- Joins the shoulder hub of a robot's gesture arm to the servo that swings the arm outward. Two per robot, 120 a year.
- Datum: hub axis; x and y across it.
- Hub: flange 60 diameter and 5 thick, with a pilot 18 diameter and 2 high; M3 threads through the flange at (±25, ±7); through-holes of 5.8 at (±14, ±11).
- Servo: end face 40 (x) by 41 (y), M3 threads 4.5 deep at (±14, ±11), and a cable socket in the middle.
- The arm's cable comes through the hub and is plugged into the servo before the two are joined. The last screws must then be reachable from the servo's side.
- Loads: 6 N m about the hub axis, and 6 N m about y.
- Room: up to 70 diameter.

Because the cable is plugged in first, the servo can't be screwed straight to the hub: its own screws would be out of reach. A plate between them solves this. It goes on the servo at the bench, and on the hub from outside.

It is a disc of aluminium 5052, 61 mm across and 4.76 mm thick, laser cut, with the screw holes drilled in a jig. An 18.3 mm hole centres it on the hub's pilot and lets the plug through.

All eight holes are 3.4 mm. The inner four match the servo, and their screw heads sink into the hub's 5.8 mm holes. The outer four lie at x = ±25 mm, where a 5.5 mm head stays about 2 mm clear of the servo's side.

Torque about the hub axis puts 6,000 / (4 x 26) = 58 N on each outer screw. The moment about y bends the plate between the two patterns: 120 N x 11 mm on about 179 mm³ is 7 MPa.

The model, in CadQuery:

```python
"""Roll plate. Screwed to the roll servo on the bench, and to the hub from outside, once the arm's lead is plugged in through it."""

import cadquery as cq

THICK = 4.76
CLEAR = {2.5: 2.9, 3: 3.4, 4: 4.5, 5: 5.5, 6: 6.6}
END_HOLES = [(y, z) for y in (-14, 14) for z in (-11, 11)]
HUB_FLANGE_D = 60
HUB_PILOT = (18, 2)
ROLL_PLATE_HOLES = (50, 14)  # beside the roll servo, where a driver reaches them from outside


plate = (
    cq.Workplane("XY")
    .circle(HUB_FLANGE_D / 2 + 0.5)
    .circle(HUB_PILOT[0] / 2 + 0.15)
    .pushPoints(END_HOLES)
    .circle(CLEAR[3] / 2)
    .rarray(*ROLL_PLATE_HOLES, 2, 2)
    .circle(CLEAR[3] / 2)
    .extrude(THICK)
)

result = plate
```
